The circuit boards of a teaching robot are fixed to a flat acrylic deck without screws. Three identical pieces do this: two under a 68.6 x 53.3 mm controller and one under a 43 mm square motor driver, so 3,000 a year. Solder stubs stand up to 1.5 mm out of the boards' undersides and must not touch the deck. The deck has 3.2 mm wide wire slots, some of which run beneath the boards. Pushing a lead into the controller presses down with 30 N, and its sockets stand 2.5 mm from its two long edges.

Double-sided foam tape fixes and spaces the board in one piece, and it moulds itself round uneven solder joints. At 2 mm thick it holds the 1.5 mm stubs clear of the deck.

One size serves both boards. A pad of 30 x 24 mm fits under the 43 mm driver with at least 6 mm to spare all round, and two fit side by side under the controller. A push at the middle puts 15 N on each, over at least 520 mm², or 0.03 MPa at most, which compresses the foam very little. But the sockets stand at the controller's edges. A push there falls outside the pads, presses several times harder on their near edges and tips the board, so that is to be tested with a lead in each row: the stubs have only 0.5 mm to go before they touch the deck. Two 3.2 mm slots run under one of the controller's pads and two under the driver's, and take about a quarter of the bond there.

The pads are cut on a steel-rule die, one a stroke. Their corners are rounded 1 mm, because sharp corners of tape lift first.

The part in build123d (millimetres):

```python
"""Foam pad."""

from build123d import *

PAD, PAD_CORNER = (30, 24, 2), 1  # double-sided foam tape; the acrylic deck keeps its masking paper, which is peeled off where the tape goes

with BuildPart() as pad:
    with BuildSketch():
        RectangleRounded(*PAD[:2], PAD_CORNER)
    extrude(amount=PAD[2])

result = pad.part
```
